Water enters and leaves a condenser's jacket through two ports on the same side, and would take the short way between them. This part makes it cross the tubes.

Take the jacket's axis as datum, with the ports toward +x.
- It sits midway between the ports, which are 65 mm away along the axis either way and have 19 mm bores.
- Jacket bore: 97.6 mm nominal, left raw.
- Six 19 mm tubes of stainless steel 304 run through: one on the axis, five evenly on a 61 mm circle, the first toward +x. This part slides down them and is fixed to the outer five.
- The jacket then slides over it. The port fittings, 30 mm wide, reach in to 47.3 mm from the axis, but the jacket may be turned during fitting.
- Flow up to 5 l/min of tap water; no pressure difference to speak of.
- 1,000 a year.

With almost no load, a 1.5 mm disc of 304 sheet is enough, laser cut and tumbled, then tacked to the tubes. It is 96 mm across, which leaves 0.8 mm all round for a raw bore. A little water leaks past there, which does no harm.

The window lies toward -x, opposite the ports, so water has to cross the bundle, pass through and cross back. A straight cut 19 mm from the axis opens 25% of the disc. Beside the tubes that leaves about 1,360 mm², nearly five times a port's bore. The same window lets the port fittings past when the jacket goes on turned half round.

Tube holes are 19.4 mm, so the disc slides down all six tubes. The cut runs through two of them and leaves notches 4 mm deep, which still lie close enough to their tubes to tack. The two outer corners are rounded to 2 mm.

CAD program (FreeCAD, mm):

```python
"""Baffle. Flat on z = 0, window toward -x, away from the ports."""

import math

import FreeCAD as App
import Part
from FreeCAD import Vector

TUBE_D = 19
TUBE_PCD = 61
RING_TUBES = 5
BAFFLE_D = 96  # passes the smallest raw bore
BAFFLE_T = 1.5
BAFFLE_HOLE_D = TUBE_D + 0.4
BAFFLE_CUT = 19  # axis to the edge of the 25% window
BAFFLE_CORNER_R = 2
TUBE_PLACES = [(0, 0)] + [
    (
        TUBE_PCD / 2 * math.cos(2 * math.pi * i / RING_TUBES),
        TUBE_PCD / 2 * math.sin(2 * math.pi * i / RING_TUBES),
    )
    for i in range(RING_TUBES)
]

half_window = math.sqrt((BAFFLE_D / 2) ** 2 - BAFFLE_CUT**2)

start = Vector(-BAFFLE_CUT, -half_window, 0)
end = Vector(-BAFFLE_CUT, half_window, 0)
rim = Part.Arc(start, Vector(BAFFLE_D / 2, 0, 0), end).toShape()
window_edge = Part.LineSegment(end, start).toShape()
blank = Part.Face(Part.Wire([rim, window_edge])).extrude(Vector(0, 0, BAFFLE_T))
corners = [e for e in blank.Edges if e.BoundBox.ZLength > BAFFLE_T / 2]
blank = blank.makeFillet(BAFFLE_CORNER_R, corners)

tube_holes = [
    Part.makeCylinder(BAFFLE_HOLE_D / 2, BAFFLE_T, Vector(x, y, 0))
    for x, y in TUBE_PLACES
]

result = blank.cut(tube_holes)
Part.show(result)
```
